A quadcopter's flight camera must be held on its left side without touching metal, so that motor vibration stays out of the picture. The camera is 20 mm wide, sometimes 19, and has two M2 screws on this side, 8 mm above and 8 mm below its tilt axis when it looks level. It is set by hand between 15 and 30 degrees up. A metal cheek stands 2.5 mm from the camera's side and is at least 3.5 mm thick. Measured from the tilt axis, x aft and z up, the cheek has a window with corners at (-6.7, 3.2), (-2, 11.2), (6.3, 11.9), (10, 7.9) and (9, 0.8), rounded to 1.3 mm. Below it runs a bar whose lower edge goes from (-7.2, 0.1) to (9.8, -2.4), with open space underneath, as far forward as the cheek's jaw, whose edge runs from the bar's front end to (-10.5, -5.1) and on to (-5.3, -12.2). Keep behind x -9, above z -13 and below the window's top. Aft of (6.3, 11.9) a boss 1.5 mm high on the cheek's inner face comes down to (10.8, 9.2) and runs level from there; keep below it too. This side carries 0.5 N at full thrust, outdoors. 3,000 a year.

Soft, weatherproof and with raised shapes on its back: that is moulded silicone. A plate 2.5 mm thick fills the gap between camera and cheek.

On its back a 3 mm plug enters the cheek's window. It is 0.25 mm larger than the window all round, so it grips and needs no glue. A second raised tab sits below the bar with about 0.4 mm of clearance. Plug and tab give the two camera screws 5.5 mm of silicone to squeeze, and the screw heads never reach the cheek.

Each screw passes through a curved slot 2.2 mm wide on the 8 mm radius. The slots run 12 degrees either side of a 23 degree tilt, so the camera can be set from 11 to 35 degrees. Tightening the screws holds the angle by friction. The same squeeze draws the damper in on a 19 mm camera.

CAD program (FreeCAD, mm):

```python
"""Left damper, in the frame's coordinates: x aft, z up, the left side at -y.

The camera's tilt axis lies at x -78.3, z 13, and y 0 is the camera's middle.
"""

import math
import FreeCAD as App
import Part
from FreeCAD import Vector

M2_CLEAR = 2.2
LEAD_IN = 0.3
CHEEK_IN = 12.5
CHEEK_OUT = 17
CHEEK_R = 1.3
CHEEK_BAR = [(-85, 16.2), (-67.5, 13.5), (-68.5, 10.6), (-85.5, 13.1)]
CHEEK_WINDOW = [CHEEK_BAR[0], (-80.3, 24.2), (-72, 24.9), (-68.3, 20.9), (-69.3, 13.8)]
CAMERA_W = 20  # FPV camera with two M2 screws a side, 16 apart; these draw the dampers in on one of 19
CAMERA_AT, CAMERA_SCREW_R, CAMERA_TILT, CAMERA_SWING = (-78.3, 13), 8, 23, 12
DAMPER_EDGE = [(-86.8, 0.4), (-74.2, 0.4), (-67, 11), (-66.8, 21), (-72, 24.6), (-80.5, 23.9), (-86.8, 17)]
DAMPER_PLUG_H, DAMPER_GRIP = 3, 0.25  # the plug is larger than the window by the grip, all round
DAMPER_TAB = [(-86.5, 7.6), (-82.2, 1.8), (-74.3, 1.8), (-69.1, 10.3), (-84.1, 12.5)]


def shape(points, distance, convex):
    """A convex polygon of (x, height) points at that distance on the left side, with rounded corners."""
    points = [Vector(x, -distance, z) for x, z in points]
    corners = []
    for a, b, c in zip(points[-1:] + points, points, points[1:] + points[:1]):
        before, after = (b - a).normalize(), (c - b).normalize()
        half_turn = before.getAngle(after) / 2
        inward = (after - before).normalize()
        tangent = convex * math.tan(half_turn)
        corners.append((
            b - before * tangent,
            b + inward * (convex / math.cos(half_turn) - convex),
            b + after * tangent,
        ))
    edges = []
    for corner, following in zip(corners, corners[1:] + corners[:1]):
        edges.append(Part.Arc(*corner).toShape())
        edges.append(Part.LineSegment(corner[2], following[0]).toShape())
    return Part.Face(Part.Wire(edges))


def cheek_window(distance):
    return shape(CHEEK_WINDOW, distance, convex=CHEEK_R)


def screw_slot(middle):
    """The arc-shaped slot for a camera screw, around the tilt axis, on the plane y 0."""
    def at(radius, angle):
        angle = math.radians(angle)
        return Vector(CAMERA_AT[0] + radius * math.cos(angle), 0, CAMERA_AT[1] + radius * math.sin(angle))

    def along(angle):
        angle = math.radians(angle)
        return Vector(-math.sin(angle), 0, math.cos(angle))

    r = M2_CLEAR / 2
    inner, outer = CAMERA_SCREW_R - r, CAMERA_SCREW_R + r
    start, end = middle - CAMERA_SWING, middle + CAMERA_SWING
    arcs = [
        Part.Arc(at(outer, start), at(outer, middle), at(outer, end)),
        Part.Arc(at(outer, end), at(CAMERA_SCREW_R, end) + along(end) * r, at(inner, end)),
        Part.Arc(at(inner, end), at(inner, middle), at(inner, start)),
        Part.Arc(at(inner, start), at(CAMERA_SCREW_R, start) - along(start) * r, at(outer, start)),
    ]
    return Part.Face(Part.Wire([arc.toShape() for arc in arcs]))


def make_left_damper():
    """Silicone plate between cheek and camera; its plug grips the cheek's window."""
    plate = shape(DAMPER_EDGE, CAMERA_W / 2, convex=1).extrude(Vector(0, CAMERA_W / 2 - CHEEK_IN, 0))
    plug = cheek_window(CHEEK_IN).makeOffset2D(DAMPER_GRIP).extrude(Vector(0, -DAMPER_PLUG_H, 0))
    tab = shape(DAMPER_TAB, CHEEK_IN, convex=1).extrude(Vector(0, -DAMPER_PLUG_H, 0))
    damper = plate.multiFuse([plug, tab]).removeSplitter()

    plug_end = -CHEEK_IN - DAMPER_PLUG_H
    damper = damper.makeChamfer(LEAD_IN, [e for e in damper.Edges if abs(e.CenterOfMass.y - plug_end) < 0.01])

    for middle in (90 - CAMERA_TILT, 270 - CAMERA_TILT):
        damper = damper.cut(screw_slot(middle).extrude(Vector(0, -CHEEK_OUT, 0)))
    return damper


result = make_left_damper()
Part.show(result)
```
